Design the base that carries the works of a vibrating toy ant; 200,000 a year. Datum: ground at mid-length, x rearward, z up, mm.

It fills a belly opening 20.7 wide, 10.5 at the waist (x −12.5 to −9.5), x −27.15 to 24.45. Its upper face is at z 9.4. The shells close from the sides and are cemented to that face by lugs 1.2 wide, at x −24.2, 14.3 and 18, which reach in to y ±5, ±7.2 and ±4.4. It takes:
- motor 6 × 15, front x −21.2, axis z 13.2, throwing 0.35 N, pressed down with 5 N; its weight sweeps a radius of 3.2 from x −25.7 to −23.1
- switch 8.5 across × 3.7, x −2.3, lever down, 2 travel across
- LR44 on edge, centre x 9.3, z 12.6, entering from below
- two hairpin contacts, 4 wide, 1.45 inside, at y ±5.3, tops z 19.4
- leg strips 1.2 thick, 1.0 holes at (−21.2, ±6.6), (2.7, ±7.6), (7.7, ±7.6); legs 1.35 × 1.4 at x −19.3, −14.3 (y ±8.4), 0.2, 5.2, 10.2 (y ±9.3), feet 1.2 further back
- door hook 5.2 wide, x 0.95 to 3.25, top z 10.8
- M2 nut, x 18.3, seat z 11.2
- cover bosses with 1.35 pilots at (−16.8, ±5.7), (22.3, 0)

Everything goes in from above or below, so one ABS floor, 1.2 mm thick, carries ribs with 0.6° of draft and can be injection moulded without a slide. It has 0.15 mm of play in the belly.

The motor's saddles stop at z 11.8, below its axis, so the can drops in; end stops leave it 0.3 mm. Each leg notch runs from 0.9 mm ahead of the root to 1.85 mm behind it, so a curved leg passes straight down. Posts of 1.2 mm stretch the strips' 1.0 mm holes and hold them during assembly.

The cell's well is 11.9 × 5.7 mm at its mouth, and the opening runs on 1.45 mm forward for the door's hook, to 13.35 mm in all. Above it, 1.25 mm perches fill the hairpins and keep them from rocking, and cheeks 6 mm apart guide the cell past them. A dish round the mouth bares 2.1 mm of the cell to the fingers.

The nut sits in a 4.1 mm hexagon over a 2.4 mm bore, whose funnel sets the screw upright. Three 2 mm holes pass the screws to the cover.

The part in CadQuery (millimetres):

```python
"""Chassis."""

import math
import cadquery as cq

WALL = 1.2
RIB_DRAFT = 0.6
LEAD_IN = 0.3
SLIP = 0.1  # the play, a side, of pieces that are set into each other
GAP = 0.2  # under a hook or keeper that must not clamp
LEG_PITCH = 5
THORAX_LEGS = (-19.3, 8.4, 2)  # x of the first root, y of the row, count
ABDOMEN_LEGS = (0.2, 9.3, 3)
LEGS = [(x + k * LEG_PITCH, y) for x, y, count in (THORAX_LEGS, ABDOMEN_LEGS) for k in range(count)]
LEG_RAKE = 1.2  # the tip stands this far behind the root
LEG_WIDTH, LEG_ROOT_T, LEG_TIP_T, LEG_EDGE = 1.35, 1.4, 1.1, 0.35
STRIP_T = 1.2
GUIDE_POST = (-21.2, 6.6)  # through the strip and into the inner cover
STRIP_POSTS = ((2.7, 7.6), (7.7, 7.6))
POST_D = 1.2
GUIDE_HEIGHT = 2.6
FLOOR_Z = 9.4  # its upper face, on which everything stands
FLOOR_UNDER = FLOOR_Z - WALL
CHASSIS_OUTLINE = ((-27, 0), (-26.7, 3.9), (-23, 9.3), (-13.4, 9.3), (-12.5, 5.1), (-9.5, 5.1), (-6, 6.8), (-2.1, 10.2), (14, 10.2), (22.8, 3), (24.1, 1.3), (24.3, 0))
CHASSIS_CORNER = 0.6
OPENING_CORNER = 0.5
NOTCH_AHEAD, NOTCH_BEHIND = LEG_ROOT_T / 2 + GAP, LEG_RAKE + LEG_TIP_T / 2 + SLIP  # from a leg's root: the curved leg drops straight through
RIB_T = 1
MOTOR_D = 6
MOTOR_L = 15
MOTOR_X, MOTOR_Z = -21.2, 13.2  # the middle of the can's front face
SADDLES_X, SADDLE_WIDTH, SADDLE_TOP = (-19.5, -9), 7.2, 11.8
SWITCH_X = -2.3
SWITCH_L = 8.5
SWITCH_W = 3.7
SWITCH_SLOT, SWITCH_POCKET_TOP, SWITCH_PLAY = (2.5, 5), 11.6, 0.15
CELL_D = 11.6
CELL_X, CELL_Z = 9.3, 12.6
WELL_L, WELL_MOUTH_W, WELL_WALL_Y, WELL_TOP = 11.9, 5.7, 5.3, 13
WELL_END_X = (WELL_L + RIB_T) / 2 + SLIP  # the end walls, from the cell's middle
WELL_SIDE_T, PERCH_T = 1.4, 1.25  # the side walls, and the perches on them, which fill the contacts so that these can't rock into the cell's way
CHEEK_Y = 3  # ribs beside each contact run on from the mouth and guide the cell, so that it can't overbend a leaf
SCOOP_R, SCOOP_DEPTH = 10, 1.1  # a dish round the mouth bares 2.1 mm of the cell's faces to finger and thumb
CELL_STOP_Z = CELL_Z + CELL_D / 2 + GAP
ROOF_Z = CELL_STOP_Z + 1  # the cover's ceiling, which keeps the contacts down
CONTACT_T = 0.2
CONTACT_W = 4
CONTACT_TOP = ROOF_Z - GAP
DOOR_T = 1.2
DOOR_PLAY = 0.15
TONGUE_T = 1.2
WINDOW_TOP, WINDOW_DRAFT = 11.3, 3  # for the tongue, in the well's front wall
DOOR_FRONT = CELL_X - WELL_L / 2 - TONGUE_T - SLIP
SCREW_HOLE_D = 2
BODY_SCREWS = ((-16.8, -5.7), (-16.8, 5.7), (22.3, 0))
DOOR_SCREW_X = 18.3
DOOR_SCREW_L = 6
DOOR_SCREW_PITCH = 0.4
GUIDE_BORE_D, FUNNEL_D = 2.4, 3  # the bore under the nut takes the thread as it backs out, and sets it upright as it goes in
NUT_AF, NUT_H, NUT_PLAY, NUT_SLOT_W = 4, 1.6, 0.05, 3  # the pocket is open toward the cover's rear boss
NUT_Z = FLOOR_UNDER - DOOR_T + DOOR_SCREW_L - DOOR_SCREW_PITCH / 2 - NUT_H  # its seat


def plan(half_outline, corner):
    """A symmetric outline with round corners, from its right half."""
    points = [(x, -y) for x, y in half_outline] + list(half_outline[-2:0:-1])
    return (
        cq.Workplane("XY", origin=(0, 0, FLOOR_UNDER))
        .polyline(points)
        .close()
        .extrude(WALL)
        .edges("|Z")
        .filter(lambda e: abs(e.Center().y) > 1e-6)
        .fillet(corner)
    )


def rib(at, size, root, tip):
    """A drafted rib from height root to height tip, where it has the given size."""
    spread = 2 * (tip - root) * math.tan(math.radians(RIB_DRAFT))
    return (
        cq.Workplane("XY", origin=(at[0], at[1], root))
        .rect(size[0] + spread, size[1] + spread)
        .extrude(tip - root, taper=RIB_DRAFT)
    )


def motor_room():
    """The room for the motor's can in the saddles."""
    return cq.Workplane("YZ", origin=(MOTOR_X, 0, MOTOR_Z)).circle(MOTOR_D / 2).extrude(MOTOR_L - RIB_T)


def both_sides(*places):
    return [(x, side * y) for x, y in places for side in (1, -1)]


def tongue_window():
    """The way for the door's tongue, under the well's front wall."""
    return (
        cq.Workplane("XY", origin=(CELL_X - WELL_END_X, 0, FLOOR_Z))
        .rect(1.5 * RIB_T, WELL_MOUTH_W)
        .extrude(WINDOW_TOP - FLOOR_Z, taper=WINDOW_DRAFT)
    )


pocket_x, pocket_y = (SWITCH_W + RIB_T) / 2 + SWITCH_PLAY, (SWITCH_L + RIB_T) / 2 + SWITCH_PLAY
cheek_x = (CONTACT_W + RIB_T) / 2 + GAP
cheek_outer = WELL_WALL_Y + PERCH_T / 2 - SLIP
seat_z = CONTACT_TOP - CONTACT_T

under = cq.Workplane("XY", origin=(0, 0, FLOOR_UNDER))
notches = (
    under.pushPoints(both_sides(*[(x + (NOTCH_BEHIND - NOTCH_AHEAD) / 2, y + LEG_WIDTH / 2 - GAP) for x, y in LEGS]))
    .rect(NOTCH_AHEAD + NOTCH_BEHIND, 2 * LEG_WIDTH)
    .extrude(WALL)
    .edges("|Z")
    .fillet(LEG_EDGE)
)
switch_slot = under.center(SWITCH_X, 0).rect(*SWITCH_SLOT).extrude(WALL).edges("|Z").fillet(OPENING_CORNER)
mouth_front, mouth_rear = DOOR_FRONT - DOOR_PLAY, CELL_X + WELL_L / 2
well_mouth = (
    under.center((mouth_front + mouth_rear) / 2, 0)
    .rect(mouth_rear - mouth_front, WELL_MOUTH_W)
    .extrude(WALL)
    .edges("|Z and >X")
    .fillet(OPENING_CORNER)
)
screw_holes = under.pushPoints(BODY_SCREWS).circle(SCREW_HOLE_D / 2).extrude(WALL)
chassis = (
    plan(CHASSIS_OUTLINE, CHASSIS_CORNER)
    .cut(notches)
    .cut(switch_slot)
    .cut(well_mouth)
    .cut(screw_holes)
    .edges(
        cq.selectors.BoxSelector(
            (SWITCH_X - SWITCH_W, -WELL_MOUTH_W, FLOOR_UNDER - 0.1),
            (DOOR_SCREW_X, WELL_MOUTH_W, FLOOR_UNDER + 0.1),
            boundingbox=True,
        )
    )
    .chamfer(LEAD_IN)
)

# Two saddles for the motor, and a stop at each end of its can
for x in SADDLES_X:
    chassis = chassis.union(rib((x, 0), (RIB_T, SADDLE_WIDTH), FLOOR_Z, SADDLE_TOP))
chassis = chassis.cut(motor_room())
chassis = chassis.union(rib((MOTOR_X - SLIP - RIB_T / 2, 0), (RIB_T, MOTOR_D - 1), FLOOR_Z, SADDLE_TOP))
stop_x = MOTOR_X + MOTOR_L + GAP
chassis = chassis.union(
    rib(((stop_x + SWITCH_X - pocket_x) / 2, 0), (SWITCH_X - pocket_x - stop_x, RIB_T), FLOOR_Z, SWITCH_POCKET_TOP)
)

# Pocket for the switch
for side in (1, -1):
    chassis = chassis.union(
        rib((SWITCH_X + side * pocket_x, 0), (RIB_T, 2 * pocket_y + RIB_T), FLOOR_Z, SWITCH_POCKET_TOP)
    ).union(rib((SWITCH_X, side * pocket_y), (2 * pocket_x, RIB_T), FLOOR_Z, SWITCH_POCKET_TOP))
chassis = chassis.edges(
    cq.selectors.BoxSelector(
        (SWITCH_X - pocket_x, -pocket_y, SWITCH_POCKET_TOP - 0.1),
        (SWITCH_X + pocket_x, pocket_y, SWITCH_POCKET_TOP + 0.1),
        boundingbox=True,
    )
).chamfer(LEAD_IN)

# Well for the cell; its front wall bridges the door's tongue
for side in (1, -1):
    chassis = chassis.union(
        rib((CELL_X + side * WELL_END_X, 0), (RIB_T, 2 * WELL_WALL_Y), FLOOR_Z, WELL_TOP)
    ).union(rib((CELL_X, side * WELL_WALL_Y), (2 * WELL_END_X + RIB_T, WELL_SIDE_T), FLOOR_Z, WELL_TOP))
chassis = chassis.cut(tongue_window())

# A round-topped perch for each contact, between two cheeks
for place in both_sides((CELL_X, WELL_WALL_Y)):
    perch = rib(place, (CONTACT_W + RIB_T, PERCH_T), WELL_TOP, seat_z)
    chassis = chassis.union(perch.edges("|X and >Z").fillet(PERCH_T / 2 - SLIP))
for place in both_sides(*[(CELL_X + way * cheek_x, (CHEEK_Y + cheek_outer) / 2) for way in (1, -1)]):
    chassis = chassis.union(rib(place, (RIB_T, cheek_outer - CHEEK_Y), FLOOR_Z, CONTACT_TOP))

# Scoop for the fingers round the well's mouth
chassis = chassis.cut(cq.Workplane("XY", origin=(CELL_X, 0, FLOOR_UNDER + SCOOP_DEPTH - SCOOP_R)).sphere(SCOOP_R))

# Tower for the door screw: a funnel, a guiding bore, and the nut's pocket
pocket_r = NUT_AF / 2 + NUT_PLAY
tower_x = pocket_r + SLIP
tower_y = (pocket_r + RIB_T + SLIP) / math.cos(math.radians(30))
shoulder_y = tower_y - tower_x * math.tan(math.radians(30))
tower = (
    cq.Workplane("XY", origin=(DOOR_SCREW_X, 0, FLOOR_Z))
    .polyline(
        [
            (tower_x, -shoulder_y),
            (tower_x, shoulder_y),
            (0, tower_y),
            (-tower_x, shoulder_y),
            (-tower_x, -shoulder_y),
            (0, -tower_y),
        ]
    )
    .close()
    .extrude(WELL_TOP - FLOOR_Z, taper=RIB_DRAFT)
)
nut_pocket = (
    cq.Workplane("XY", origin=(DOOR_SCREW_X, 0, NUT_Z))
    .polygon(6, 2 * pocket_r, circumscribed=True)
    .extrude(WELL_TOP - NUT_Z)
)
nut_slot = (
    cq.Workplane("XY", origin=(DOOR_SCREW_X + NUT_AF / 2, 0, NUT_Z))
    .rect(NUT_AF, NUT_SLOT_W)
    .extrude(WELL_TOP - NUT_Z)
)
nut_lead_in = (
    cq.Workplane("XY", origin=(DOOR_SCREW_X, 0, WELL_TOP - LEAD_IN))
    .polygon(6, 2 * pocket_r, circumscribed=True)
    .workplane(offset=LEAD_IN)
    .polygon(6, 2 * (pocket_r + LEAD_IN), circumscribed=True)
    .loft()
)
guide_bore = under.center(DOOR_SCREW_X, 0).circle(GUIDE_BORE_D / 2).extrude(NUT_Z - FLOOR_UNDER)
funnel = cq.Solid.makeCone(FUNNEL_D / 2, GUIDE_BORE_D / 2, WALL, cq.Vector(DOOR_SCREW_X, 0, FLOOR_UNDER))
chassis = chassis.union(tower).cut(nut_pocket.union(nut_slot)).cut(nut_lead_in).cut(guide_bore).cut(funnel)

# Posts for the leg strips; the front pair also guides the inner cover
for places, height in ((both_sides(GUIDE_POST), GUIDE_HEIGHT), (both_sides(*STRIP_POSTS), STRIP_T)):
    posts = (
        cq.Workplane("XY", origin=(0, 0, FLOOR_Z))
        .pushPoints(places)
        .circle(POST_D / 2)
        .extrude(height)
        .edges(">Z")
        .chamfer(LEAD_IN)
    )
    chassis = chassis.union(posts)

result = chassis
```
